The robot's 98 g battery pack is pushed up into a bay from below, and a cover with ribs holds it there. Its top ends 2 mm under the bay's flat ceiling. Fill that gap so that the pack does not rattle when a child carries the robot, whatever the moulding tolerances do.

The pack's top is 68 long and 20 wide, but its long edges are rounded at 7 mm, which leaves a flat strip only 6 wide. At the ceiling the bay is 20.4 wide, with 68.6 clear between its end ribs. The piece must stay on the ceiling when the pack is changed. Dry, indoor use. We need 30,000 a year.

A soft strip that is thicker than the gap does the job. I take self-adhesive foam 3 mm thick, which the pack squeezes to 2. The adhesive holds it to the ceiling while the pack is out.

It is 60 x 10 mm. That is wider than the pack's 6 mm flat, but 5 mm from the middle the rounded edge has dropped only 0.3, so the foam is still squeezed by 0.7 there. About 4 mm stays free at each end and 5 along each side, which gives the foam room to spread and the fitter some tolerance in placing it.

The outline is a plain rectangle with 2 mm corners, cut on a steel-rule die. Such a die is cheap and needs no shaping in thickness.

The model, in FreeCAD:

```python
"""Battery pad. x and y are the robot's: the middle of the pack and its bay lies at x = 0, y = -14. z = 0 is the face toward the pack; the adhesive is on the top face, at z = 3."""

import FreeCAD as App
import Part
from FreeCAD import Vector

BATTERY_Y = -14

PAD = 3  # squeezed to 2

pad = Part.makeBox(60, 10, PAD, Vector(-30, BATTERY_Y - 5, 0))
pad = pad.makeFillet(2, [e for e in pad.Edges if e.BoundBox.ZLength > PAD / 2])

result = pad
Part.show(result)
```
